Design the cover that closes the cable end of an electric gripper. The gripper may also hang from this cover. Datum: centre of the outer face, y to the back.

Requirements:
- Fits flush in a recess 47 mm square, R3.2 and 2.5 mm deep, over M2.5 threads at (±19.8, ±19.8).
- Below the recess is a chamber 46 mm square with cut corners, 51 mm across from cut to cut. Plugs and wiring stay 11 mm below the outer face, except the cable's own cores.
- Takes a cable gland with an M12 × 1.5 thread, 6 mm long, in the centre.
- Offers the machine four M4 threads, 4 mm deep, at (±14, ±8), and two 3 mm dowel holes, 3.2 mm deep, at (±14, 14).
- Carries the 1.05 kg gripper and a 100 N pull.
- Dry indoor air; 1,000 a year.

The recess allows a plate only 2.5 mm thick, while the M4 threads need 4 mm and the gland 6 mm. The cap is therefore a thin plate with a 5 mm pad under it, 7.5 mm in all, milled from 6061-T6 plate and anodised.

The pad is shaped like an H. Its two side cheeks hold the M4 and dowel holes, and a 16 mm bridge between them holds the gland. The open bays, 20 mm wide, leave room for wiring. The pad ends 7.5 mm below the outer face, so it stays 3.5 mm clear of the plugs and leads.

The plate is 46.85 mm square, which gives 0.15 mm play in the recess. Four countersunk M2.5 screws keep the outer face flat for the machine's mounting. A pull of 100 N plus the gripper's weight is about 28 N on each.

The part in FreeCAD (millimetres):

```python
"""Rear cap. Origin in the middle of its outer face."""

import FreeCAD as App
import Part
from FreeCAD import Vector

PITCH = {1.6: 0.35, 2: 0.4, 2.5: 0.45, 3: 0.5, 4: 0.7, 12: 1.5}
CLEARANCE = {1.6: 1.8, 2: 2.3, 2.5: 2.8, 3: 3.3, 4: 4.3}
SINK = 2.24  # countersink across, in screw diameters, ISO 10642
LEAD_IN = 0.3
SLACK = 0.15
BODY = 50
MOUNT_PITCH = 28
DOWEL_DEPTH = 3.2
CAP_W, CAP_R, CAP_T, CAP_SCREW_PITCH = 47, 3.2, 2.5, 39.6
CAP_PAD_W, CAP_PAD_FRONT, CAP_PAD_BACK, CAP_PAD_R, CAP_PAD_T = 43, -14, 17, 5.5, 5
CAP_BRIDGE, CAP_BAY_W, CAP_BAY_R = 16, 20, 4.5
CAP_ROWS, CAP_THREAD, CAP_DOWEL_Y = 16, 4, 14


def corners(x, y=None):
    """The four corners of a pattern x by y."""
    return [Vector(i * x / 2, j * (y or x) / 2, 0) for i, j in ((1, 1), (-1, 1), (-1, -1), (1, -1))]


def hole(d, depth, lead=0):
    tools = [Part.makeCylinder(d / 2, depth, Vector(0, 0, -depth))]
    if lead:
        tools.append(Part.makeCone(d / 2, d / 2 + lead, lead, Vector(0, 0, -lead)))
    return tools


def core_depth(d, depth):
    """How deep the tap drill goes for a blind thread."""
    return round(depth + 1.5 * PITCH[d] + 0.1, 1)


def tapped(d, depth):
    return hole(d, depth) + hole(d - PITCH[d], core_depth(d, depth))


def dowel_hole(d, depth, play=0):
    """Reamed, with the drill's run-on under it."""
    return hole(d + play, depth, LEAD_IN) + hole(d - 0.2, depth + 0.6)


def countersunk(d, depth):
    return hole(CLEARANCE[d], depth, (SINK * d - CLEARANCE[d]) / 2)


def at(points, tools):
    """The tools, repeated at each of the points."""
    return [tool.translated(p) for p in points for tool in tools]


def rounded(width, front, back, radius, depth):
    """A block down from z = 0 with its upright edges rounded."""
    block = Part.makeBox(width, back - front, depth, Vector(-width / 2, front, -depth))
    upright = [e for e in block.Edges if e.BoundBox.ZLength > depth / 2]
    return block.makeFillet(radius, upright)


def square(width, radius, depth):
    return rounded(width, -width / 2, width / 2, radius, depth)


def cap_pad(depth):
    """A cheek on each side for the tapped holes, and a bridge between them for the gland."""
    pad = rounded(CAP_PAD_W, CAP_PAD_FRONT, CAP_PAD_BACK, CAP_PAD_R, depth)
    for front, back in ((-BODY, -CAP_BRIDGE / 2), (CAP_BRIDGE / 2, BODY)):
        pad = pad.cut(rounded(CAP_BAY_W, front, back, CAP_BAY_R, depth))
    return pad


part = square(CAP_W - SLACK, CAP_R, CAP_T)
part = part.fuse(cap_pad(CAP_T + CAP_PAD_T)).removeSplitter()

holes = hole(12, CAP_T + CAP_PAD_T)  # M12 x 1.5 for the gland
holes += at(corners(CAP_SCREW_PITCH), countersunk(2.5, CAP_T))
holes += at(corners(MOUNT_PITCH, CAP_ROWS), tapped(4, CAP_THREAD))
holes += at([Vector(s * MOUNT_PITCH / 2, CAP_DOWEL_Y, 0) for s in (-1, 1)], dowel_hole(3, DOWEL_DEPTH))

result = part.cut(holes).removeSplitter()
Part.show(result)
```
